On a sprayer, two heads each stand on an upright M6 stud and are set by hand. This part supports a head from below and, when turned with the fingers, locks it against panning. With two per unit, 20 are needed a year.

Interfaces, in mm from the upper face downward:
- A rubber pad, 32 across and 1 thick, lies on the face. The head's flat steel foot presses on it, against a nut above.
- The stud's thread ends 11.2 below the face.
- The stud tilts 30 degrees about a ball whose centre is 23.2 below the face. The socket round that ball is 22 across and its top is 19 below the face. They must not touch.
- Finger tightening is about 1 N m, possibly in wet gloves.
- Chlorine-based mist settles on it.

Fingers must give 1 N m without a tool, so diameter matters. At 36 mm across, the rim needs 1,000 / 18 = 56 N; at 20 mm it would need 100 N. The rim is 6 mm high and knurled, which gives wet gloves a hold. The face also carries the whole 32 mm pad, with 1.5 mm to spare all round.

The M6 thread runs through the full 10 mm height. That is a generous length for aluminium, which is tightened and eased often, and it stays within the 11.2 mm of stud thread. Below the rim the body tapers to a 14 mm hub. At 30 degrees of tilt the hub's lowest edge is still 3.7 mm above the socket's top.

The part is turned from bar, knurled and tapped, then faced from the other side so that the pad bears flat. It is left as bare aluminium, so how it bears the mist is to be tested.

The model, in build123d:

```python
"""Platform. A knurled lock nut; the origin lies on its upper face."""

from build123d import *

STUD_D = 6
PLATFORM_D = 36
PLATFORM_RIM = 6
PLATFORM_H = 10
PLATFORM_HUB = 14


def turned(*points):
    """The half section of a round piece, from (radius, height)."""
    with BuildSketch(Plane.XZ) as section:
        with BuildLine():
            Polyline(*points, close=True)
        make_face()
    return section.sketch


r = PLATFORM_D / 2
with BuildPart() as platform:
    revolve(turned((STUD_D / 2, 0), (r - 0.5, 0), (r, -0.5), (r, -PLATFORM_RIM), (PLATFORM_HUB / 2, -PLATFORM_H), (STUD_D / 2, -PLATFORM_H)))

result = platform.part
```
